Two of these, one on each side, carry a 400 kg outdoor transformer on a two-leg sling. Each takes 2000 N upward and, with the sling's legs at 60°, 1150 N inward across the case, through a shackle pin of up to 25 mm. It joins a flat upright seat of stainless sheet, 63 wide, that reaches from 4 to 40 below roof level; above the seat it stands free. Hosing and corrosive air are normal, and 600 are needed a year.

The load is modest, but the eye stands above its weld, so bending governs. Plate of 316, 8 thick and 51 wide, is laser cut and bent once at roof level. The upper part leans in by 10°, toward the sling's pull.

The eye is 27 across, for the 25 pin, and 50 above the knee. At the seat's upper edge, 4 below the knee, the inward pull gives 1150 × 53.2 = 61.2 N·m, and the lean takes off 2000 × 8.7 = 17.4 N·m. The remaining 43.8 N·m on a section modulus of 51 × 8²/6 = 544 mm³ is 81 MPa. With about 5 MPa of direct pull that makes 86, against a proof stress near 205. Plate 5 thick would see 214 there, and yield.

The largest shackle sets the eye's height. One with a 25 pin is about 52 across at its own eyes, so it reaches 26 below the pin's middle, and further as it leans with the sling. With the eye only 20 above the knee, the pin's middle would stand 21 above the roof, and the shackle would foul the roof by 5 or more. Now the pin's middle stands 50 above the roof, which leaves 24 for the shackle's lean. The top edge is 79 above the knee.

Beside the hole 12 mm of plate remain on each side. The foot ends 35 below roof level and leaves 6 at each side and 5 below for the weld. The top corners are rounded by 8, and the part is tumbled so that no edge cuts sling or hand.

The model, in build123d:

```python
"""Lifting lug. The origin is behind the knee, in the plane of the seat and at roof level; y points up and z away from the case. The eye leans in toward the sling."""

from build123d import *

SHEET = 2
BEND_R = 2
LIFT_W = 51
LIFT_T = 8
LIFT_HOLE = 27
LIFT_BELOW, LIFT_EYE, LIFT_ABOVE = 35, 50, 79  # from the knee, which is level with the roof; a shackle with a 25 pin clears it
LIFT_LEAN, LIFT_BEND_R, LIFT_R, LIFT_FOOT_R = 10, 7, 8, 4
LIFT_PLANE = Plane(Pos(0, 0, LIFT_T / 2) * Rot(-LIFT_LEAN, 0, 0))  # the middle of a lug's leaning part


def folded(points, t=SHEET, r=BEND_R):
    """The section of a sheet t thick, bent at radius r, whose middle runs through points."""
    with BuildSketch() as section:
        with BuildLine():
            FilletPolyline(*points, radius=r + t / 2)
        trace(line_width=t)
    return section.sketch


knee, tip = LIFT_PLANE.origin, LIFT_PLANE.from_local_coords((0, LIFT_ABOVE))
with BuildPart() as lug:
    section = folded([(-LIFT_BELOW, knee.Z), (knee.Y, knee.Z), (tip.Y, tip.Z)], LIFT_T, LIFT_BEND_R)
    extrude(Plane.YZ * section, LIFT_W / 2, both=True)
    for end, radius in ((-1, LIFT_R), (0, LIFT_FOOT_R)):
        fillet(lug.faces().sort_by(Axis.Y)[end].edges().sort_by(SortBy.LENGTH)[:2], radius)
    with Locations(LIFT_PLANE * Pos(0, LIFT_EYE)):
        Hole(LIFT_HOLE / 2)

result = lug.part
```
